The lower leg of a life-size figure has a steel bone and a 6 mm skin, poured on hot. This part fills the space between. Heights are from the foot plate's underside; the datum is the bone's axis.

- Bone: a 25 mm tube. Foot plate: 8 mm thick, up to 42 mm wide, from 100 mm in front to 19 mm behind.
- Leg over the skin, as width, front, rear: 68, 158, 43 mm at height 12; 50, 28, 30 at 110; 80, 36, 53 at 385.
- The knee's axis is at 500 mm; keep 30 mm below it free.
- A cable bundle, 11 mm wide, enters from the heel between 82 and 110 mm. It climbs 15.5 mm behind the axis, and above 310 mm moves round to the left side. It must stay loose.
- The melt presses with 2.5 kPa, and the calf should not feel hollow.
- 600 a year, the same for both legs.

The core has to be light, keep its shape under the melt and fill an irregular space, so it is firm foam, moulded in a tool of its own. Its outside is the leg's form set in by the 6 mm of skin. It runs from the foot plate's underside to a height of 468 mm, 32 mm under the knee's axis.

Inside, a 25.1 mm bore fits the tube and a pocket fits the foot plate, so the foam cannot turn. Behind the bore a channel 12 mm wide holds the bundle loosely, and leaves about 5 mm of foam at the thin ankle. From 310 mm up it opens into a room of 29 × 30 mm, where the cables can move to the side. A window at the heel, 11 × 28 mm, lets them in; it is taped over before the skin is poured.

Foam can be slit along one side and glued shut round the bone, so the shape needs no joint.

The part in CadQuery (millimetres):

```python
"""Shin core. Here z counts from the floor, so the foot plate's underside is at z = 140; the bone's axis is z, the front is -y and the left is +x."""

import math
import cadquery as cq

DECK = 130
KNEE_Z = 640
SOLE_T, FOOT_PLATE_Z, FOOT_PLATE_T = 4, DECK + 10, 8
LOOM_W = 11
HEEL_WINDOW = (222, 250)
LEG_TUBE = 25
LEG_WALL = 6
TRUNK_WALL = 7
LEG_ROWS = [(DECK + SOLE_T, 30, -172, 36, 2.5), (142, 34, -176, 41, 2.5), (152, 34, -158, 43, 2.5), (163, 33, -116, 42, 2.5), (178, 31, -78, 39, 2.4),
            (196, 28, -48, 34, 2.2), (218, 26, -33, 31, 2.1), (250, 25, -28, 30, 2), (310, 28, -29, 33, 2), (386, 33, -32, 42, 2), (460, 38, -35, 51, 2),
            (525, 40, -36, 53, 2), (590, 37.5, -36, 46, 2), (KNEE_Z, 37.5, -40, 39, 2.1), (705, 40, -44, 41, 2.1),
            (770, 46, -51, 48, 2), (850, 53, -58, 56, 2), (940, 59, -62, 62, 2.1), (1000, 63.5, -60, 62, 2.2)]
LEG_TOP = LEG_ROWS[-1][0]
SEAT_Z = LEG_TOP + TRUNK_WALL
KNEE_GAP = 32
CORE_PLAY = 0.1
SHIN_WAYS = [(0, 9.5, LOOM_W + 1, 19, 3, FOOT_PLATE_Z, 450), (8.5, 4, 29, 30, 7, 450, KNEE_Z)]


def row_at(rows, z):
    """The row at z, on curves that pass through the given rows and never overshoot them."""
    z = min(max(z, rows[0][0]), rows[-1][0])
    k = min(sum(r[0] <= z for r in rows), len(rows) - 1) - 1
    rate = lambda i, j: (rows[i + 1][j] - rows[i][j]) / (rows[i + 1][0] - rows[i][0])

    def slope(i, j):
        p, q = rate(max(i - 1, 0), j), rate(min(i, len(rows) - 2), j)
        return 2 * p * q / (p + q) if p * q > 0 else 0

    h = rows[k + 1][0] - rows[k][0]
    t = (z - rows[k][0]) / h
    return (z, *((1 + 2 * t) * (1 - t) ** 2 * rows[k][j] + t * (1 - t) ** 2 * h * slope(k, j) + t * t * (3 - 2 * t) * rows[k + 1][j] + t * t * (t - 1) * h * slope(k + 1, j) for j in range(1, len(rows[0]))))


def row_inside(rows, z, wall):
    """The row at z of the room that lies one wall inside the rows."""
    near = [(row_at(rows, z + wall * math.sin(a)), wall * math.cos(a)) for a in (math.pi * k / 60 for k in range(-30, 31))]
    return (z, min(r[1] - w for r, w in near), max(r[2] + w for r, w in near), min(r[3] - w for r, w in near), row_at(rows, z)[4])


def stations(rows, low, high, step):
    """Heights at even steps along the outline."""
    fine = [low + (high - low) * k / 400 for k in range(401)]
    cuts = [row_at(rows, z) for z in fine]
    run = [0]
    for a, b in zip(cuts, cuts[1:]):
        run.append(run[-1] + math.hypot((high - low) / 400, max(abs(v - u) for u, v in zip(a[1:4], b[1:4]))))
    count = max(round(run[-1] / step), 8)
    spots = [(min(sum(r <= s for r in run), 400) - 1, s) for s in (run[-1] * k / count for k in range(count + 1))]
    return [fine[i] + (high - low) / 400 * (s - run[i]) / (run[i + 1] - run[i]) for i, s in spots]


def rim_point(row, angle):
    """The point of a row's outline at an angle from +x."""
    z, half, front, back, n = row
    mid = (front + back) / 2
    c, s = math.cos(math.radians(angle)), math.sin(math.radians(angle))
    k = (abs(c) ** n + abs(s) ** n) ** (-1 / n)
    return cq.Vector(half * c * k, mid + s * k * (back - mid if s > 0 else mid - front), z)


def skinned(grid, within=0.06):
    """A smooth solid through closed rings of points, capped at both ends."""
    side = cq.Face.makeSplineApprox([[*ring, ring[0]] for ring in grid], tol=within, minDeg=3, maxDeg=3)
    rims = [e for e in side.Edges() if (e.startPoint() - e.endPoint()).Length < 1e-3]
    caps = [cq.Face.makeFromWires(cq.Wire.assembleEdges([e])) for e in rims]
    return cq.Solid.makeSolid(cq.Shell.makeShell([side, *caps]))


def lofted(rows, wall, low, high, step=4, seam=45):
    """A smooth solid through the room one wall inside the rows."""
    cuts = [row_inside(rows, z, wall) for z in stations(rows, low, high, step)]
    return skinned([[rim_point(r, seam + 5 * k) for k in range(72)] for r in cuts])


def slab(low, high):
    return cq.Workplane("XY", origin=(0, 0, low)).box(600, 600, high - low, centered=(True, True, False))


def room(x, y, width, depth, radius, low, high):
    return (
        cq.Workplane("XY", origin=(x, y, low))
        .rect(width, depth)
        .extrude(high - low)
        .edges("|Z")
        .fillet(radius)
    )


def tube_way(low, high):
    return cq.Workplane("XY", origin=(0, 0, low)).circle((LEG_TUBE + CORE_PLAY) / 2).extrude(high - low)


def heel_window():
    """The loom enters the left shin's core here; the window is taped over."""
    return (
        cq.Workplane("XZ", origin=(0, 0, sum(HEEL_WINDOW) / 2))
        .rect(LOOM_W, HEEL_WINDOW[1] - HEEL_WINDOW[0])
        .extrude(-80)
        .edges("|Y")
        .fillet(3)
    )


def foot_plate():
    return (
        cq.Workplane("XY", origin=(0, 0, FOOT_PLATE_Z))
        .polyline([(-19, 19), (-21, -100), (21, -100), (19, 19)])
        .close()
        .extrude(FOOT_PLATE_T)
        .edges("|Z")
        .fillet(11)
    )


result = (
    cq.Workplane(obj=lofted(LEG_ROWS, LEG_WALL, FOOT_PLATE_Z, SEAT_Z))
    .intersect(slab(DECK, KNEE_Z - KNEE_GAP))
    .cut(heel_window())
    .cut(foot_plate())
    .cut(tube_way(FOOT_PLATE_Z, KNEE_Z))
)
for sizes in SHIN_WAYS:
    result = result.cut(room(*sizes))
```
